Above each track the hull of a firefighting robot steps outward, and this part closes that step from below. Measured from the robot's centre line, it rests on the top edge of the lower hull wall, whose inner face is at 211 mm, and reaches the inner face of the upper side wall at 324 mm. The end walls' inner faces are 569 mm apart, and the step falls 7.6 degrees from front to rear. All these neighbours are mild steel, 4 to 6 mm thick. The track throws water and grit at the underside, no water may get in, and we need 200 a year.

This is a plain closing plate, so I keep it flat and laser cut it from 4 mm S235, which welds to its mild steel neighbours and matches the thinner of them. A fold would gain nothing, as all four edges need a watertight weld anyway.

The width is 324 − 211 = 113 mm, so the plate covers the lower wall's edge and butts against the side wall.

The length needs care because the plate slopes and its ends are cut square. Along the slope the gap is 569 / cos 7.6° = 574.0 mm. A square end on 4 mm plate takes up another 4 × tan 7.6° = 0.5 mm, so 573.5 mm is the most that goes in without a bevel. But that leaves only 0.01 mm between the end walls, and laser cutting alone varies by a few tenths, so many plates would jam. I therefore make it 572.5 mm long, which leaves about 0.5 mm at each end for the weld to fill. It has no holes, which leaves the welds as the only places that could leak. The hull's powder coat covers it after welding.

The model, in build123d:

```python
"""Sponson floor. X runs across from the middle of its own width, not from the robot's centre line; Y runs down the slope from its front end, Z up from its underside."""

import math
from build123d import *

HULL_X = 328
HULL_FRONT = -294
HULL_REAR = 287
WALL_T = 4
END_T = 6
TUB_X = 215
SPONSON_SLOPE = 7.6
WELD_GAP = 0.5  # at each end, so that a laser-cut plate drops in between the end walls


def corner(before, point, after, r):
    """Start, middle and end of the arc that rounds a corner."""
    a, b = (before - point).normalized(), (after - point).normalized()
    half = math.radians(a.get_angle(b)) / 2
    return point + a * (r / math.tan(half)), point + (a + b).normalized() * (r / math.sin(half) - r), point + b * (r / math.tan(half))


def outline(points, plane=Plane.XY):
    """A sketch through corners (u, v) or (u, v, radius)."""
    if sum(a[0] * b[1] - b[0] * a[1] for a, b in zip(points, points[1:] + points[:1])) < 0:
        points = points[::-1]
    spots = [Vector(p[0], p[1]) for p in points]
    arcs = [corner(spots[k - 1], spots[k], spots[(k + 1) % len(spots)], p[2]) if len(p) > 2 and p[2] else (spots[k],) for k, p in enumerate(points)]
    edges = []
    for arc, following in zip(arcs, arcs[1:] + arcs[:1]):
        if len(arc) > 1:
            edges.append(Edge.make_three_point_arc(*arc))
        if (arc[-1] - following[0]).length > 1e-5:
            edges.append(Edge.make_line(arc[-1], following[0]))
    return plane * Face(Wire(edges))


def oblong(u0, u1, v0, v1, r=0, plane=Plane.XY):
    return outline([(u0, v0, r), (u1, v0, r), (u1, v1, r), (u0, v1, r)], plane)


def block(x0, x1, y0, y1, z0, z1, r=0, mode=Mode.ADD):
    extrude(oblong(x0, x1, y0, y1, r, Plane.XY.offset(z0)), z1 - z0, mode=mode)


SHELL_FRONT, SHELL_REAR = HULL_FRONT + END_T, HULL_REAR - END_T
SHELL_L = SHELL_REAR - SHELL_FRONT
SPONSON_W, SPONSON_L = HULL_X - WALL_T - TUB_X + WALL_T, round((SHELL_L - 2 * WELD_GAP) / math.cos(math.radians(SPONSON_SLOPE)) - 0.55, 1)

with BuildPart() as floor:
    block(-SPONSON_W / 2, SPONSON_W / 2, 0, SPONSON_L, 0, WALL_T)

result = floor.part
```
